Design the support for a track beam where it overhangs its leg. The leg is a 60 mm square tube with a 4 mm wall, and its top meets the underside of the beam. The beam is 100 mm wide with 9 mm corner radii, flush with the leg outside, so it sticks out 40 mm past the leg's inner face.

The datum is the corner between that inner face and the beam's underside. A gear rack on the beam is pushed down with up to 500 N, 24 mm inboard of the datum. The load comes and goes each time the bridge accelerates.

Both neighbours are mild steel, and a weld runs along the corner between them. The whole frame is coated afterwards and stands indoors. Quantity: 120 a year.

500 N at 24 mm gives 12 Nm at the leg's face. A flat plate standing in the corner carries that in its own plane, so I laser-cut it from 6 mm S235, which welds to both tubes.

It runs 55 mm down the leg and 34 mm out under the beam. That is 3 mm past the start of the beam's corner radius, where the gap is only 0.5 mm. An 8 mm cut across the inner corner clears the weld between leg and beam. That leaves 47 mm of edge against the leg. Over this depth the section modulus is 6 × 47² / 6 = 2,200 mm³, and the stress is about 5 MPa.

The free edge slopes between the two ends, since the moment falls to nothing outward. Both tips stay 6 mm wide, so the weld does not burn away a sharp point.

CAD program (build123d, mm):

```python
"""Track gusset, drawn lying flat. The origin is the corner between leg and beam; +Y points up the leg, -X out under the beam, and Z (UP here) along the beam."""

from collections import namedtuple
from build123d import *

UP = (0, 0, 1)
Guide = namedtuple("Guide", "w h height block_w block_l body_l under along across screw sink thread")
GUIDE_20 = Guide(20, 17.5, 30, 44, 77.5, 50.5, 4.6, 36, 32, 5, 8.5, 6)  # profile guide HGH20
MODULE = 2
TEETH = 20
PINION_R = MODULE * TEETH / 2
RACK_LINE = 22
BUFFER_L = 26
FRAME_D = 2040
POST = 60
TOP_BEAM_L = FRAME_D - 2 * POST
FOOT_IN = 36
FOOT_OUT = 66
FOOT_HALF = 64
FOOT_SCREW_Y = 48
PACKING_SLOT = 14
FLOOR_PLATE_HALF = 98
GUSSET_T = 6
DOG_W = 12
DOG_L = 100
X_STROKE, Z_STROKE = 900, 750  # buffer to buffer
BRIDGE_Y = 725
Y_SPARE = 20
BEAM_L = 1160
X_RACK_Y = 35
X_PINION_Y = X_RACK_Y + RACK_LINE + PINION_R
SADDLE_Y = 40
SADDLE_W = 98
SADDLE_L = 2 * (TOP_BEAM_L / 2 - BUFFER_L - Y_SPARE - BRIDGE_Y - SADDLE_Y)
Y_JACK_Z = -88  # edge of the end plate over the bearing housing
PLATE_T = 15
DECK_HALF, DECK_STOP = 110, BEAM_L / 2 - BUFFER_L - X_STROKE / 2
DECK_Y, DECK_BACK, DECK_Z = -15, 138, GUIDE_20.height
DECK_TOP = DECK_Z + PLATE_T
MOUNT_HALF = 47
MOUNT_Y = (40, 134)
FACE_TOP = 256
RIB_X = 49
TOE_END = 80
TOE_H = 15
HOOK_Y = (146, 160)
Z_STOP_W = 30
Z_STOP_D = 31
Z_STOP_H = 20
Z_STOP_Y = -33
RAM_L = 1100
RAM_TOP_Z = DECK_Z - Z_STOP_H - BUFFER_L
Z_DOG_Z = FACE_TOP + Z_STOP_H + BUFFER_L - RAM_TOP_Z + Z_STROKE
Z_DOG_W = 30
Z_DOG_H = RAM_L - Z_DOG_Z
HEAD_X = (-41, 63)
HEAD_Y = (-122, -48)
PACKING_SIDE = [(FOOT_IN, FOOT_SCREW_Y - PACKING_SLOT / 2, 2), (-PACKING_SLOT / 2, FOOT_SCREW_Y - PACKING_SLOT / 2, 6), (-PACKING_SLOT / 2, FOOT_SCREW_Y + PACKING_SLOT / 2, 6), (FOOT_IN, FOOT_SCREW_Y + PACKING_SLOT / 2, 2), (FOOT_IN, FOOT_HALF, 2), (-FOOT_IN, FOOT_HALF, 4)]
DECK_SIDE = [(DECK_HALF, DECK_Y, 2), (DECK_HALF, X_PINION_Y - 24, 4), (DECK_STOP, X_PINION_Y - 14, 7), (DECK_STOP, X_PINION_Y + 14, 7), (DECK_HALF, X_PINION_Y + 24, 4), (DECK_HALF, DECK_BACK, 6)]
Z_STOP_SIDE = [(Z_STOP_W / 2, DECK_Y, 1), (Z_STOP_W / 2, Z_STOP_Y - 3, 4), (8, DECK_Y - Z_STOP_D, 4)]
OUTLINES = {
    "Foot": [(-FOOT_IN, -FOOT_HALF, 4), (FOOT_OUT, -FOOT_HALF, 8), (FOOT_OUT, FOOT_HALF, 8), (-FOOT_IN, FOOT_HALF, 4)],
    "Floor plate": [(-FOOT_IN, -FLOOR_PLATE_HALF, 8), (FOOT_OUT, -FLOOR_PLATE_HALF, 8), (FOOT_OUT, FLOOR_PLATE_HALF, 8), (-FOOT_IN, FLOOR_PLATE_HALF, 8)],
    "Foot packing": [*PACKING_SIDE, *[(x, -y, r) for x, y, r in reversed(PACKING_SIDE)]],
    "Track gusset": [(0, -8, 0), (0, -55, 0), (-6, -55, 0), (-34, -6, 0), (-34, 0, 0), (-8, 0, 0)],
    "Saddle": [(0, -SADDLE_L / 2, 2), (SADDLE_W, -SADDLE_L / 2, 6), (SADDLE_W, SADDLE_L / 2, 6), (0, SADDLE_L / 2, 2)],
    "End plate": [(-58, -114, 4), (108, -114, 12), (138, -169, 12), (204, -169, 20), (204, Y_JACK_Z, 12), (126, Y_JACK_Z, 12), (126, 6, 8), (102, 14, 7), (96, 54, 8), (58, 54, 8), (-2, 4, 8), (-2, -60, 12), (-58, -86, 8)],
    "Gearbox hanger": [(-65, 30, 6), (65, 30, 6), (65, 128, 10), (43, 150, 12), (43, 211, 6), (-43, 211, 6), (-43, 150, 12), (-65, 128, 10)],
    "Carriage plate": [*DECK_SIDE, *[(-x, y, r) for x, y, r in reversed(DECK_SIDE)]],
    "Gearbox plate": [(-MOUNT_HALF, MOUNT_Y[0], 4), (MOUNT_HALF, MOUNT_Y[0], 4), (MOUNT_HALF, MOUNT_Y[1], 4), (-MOUNT_HALF, MOUNT_Y[1], 4)],
    "Ram plate": [(48, DECK_Z, 7), (48, -32, 6), (72, -32, 7), (72, -58, 6), (DECK_HALF, -58, 6), (DECK_HALF, 62, 10), (66, FACE_TOP, 4), (-RIB_X, FACE_TOP, 2), (-RIB_X, DECK_TOP + 1, 7), (-DECK_HALF, DECK_TOP + 1, 2), (-DECK_HALF, DECK_Z, 2)],
    "Rib": [(DECK_Y, DECK_TOP, 2), (TOE_END, DECK_TOP, 2), (TOE_END, DECK_TOP + TOE_H, 4), (48, DECK_TOP + TOE_H, 7), (5, 185, 6), (DECK_Y, 185, 2)],
    "Drive plate": [(-4, DECK_TOP, 2), (HOOK_Y[0], DECK_TOP, 6.5), (HOOK_Y[0], DECK_Z, 2), (HOOK_Y[1], DECK_Z, 1), (HOOK_Y[1], DECK_TOP + TOE_H, 4), (48, DECK_TOP + TOE_H, 7), (-8, 188, 10), (-92, 188, 10), (-112, 160, 12), (-174, 160, 8), (-174, 54, 8), (-15, 54, 8)],
    "Ram head": [(HEAD_X[0], HEAD_Y[0], 6), (HEAD_X[1], HEAD_Y[0], 6), (HEAD_X[1], HEAD_Y[1], 6), (HEAD_X[0], HEAD_Y[1], 6)],
    "Ram dog": [(-Z_DOG_W / 2, 0, 2), (Z_DOG_W / 2, 0, 2), (Z_DOG_W / 2, Z_DOG_H, 2), (-Z_DOG_W / 2, Z_DOG_H, 2)],
    "Bridge dog": [(-DOG_W / 2, -DOG_L / 2, 1), (DOG_W / 2, -DOG_L / 2, 1), (DOG_W / 2, DOG_L / 2, 1), (-DOG_W / 2, DOG_L / 2, 1)],
    "Ram stop": [*Z_STOP_SIDE, *[(-x, y, r) for x, y, r in reversed(Z_STOP_SIDE)]],
}


def outline(corners, plane=Plane.XY):
    with BuildSketch(plane) as sketch:
        Polygon(*[corner[:2] for corner in corners], align=None)
        for x, y, *radius in corners:
            if radius and radius[0]:
                fillet(sketch.vertices().sort_by_distance((x, y, 0))[0], radius[0])
    return sketch.sketch


with BuildPart() as gusset:
    extrude(outline(OUTLINES["Track gusset"]), GUSSET_T, dir=UP)

result = gusset.part
```
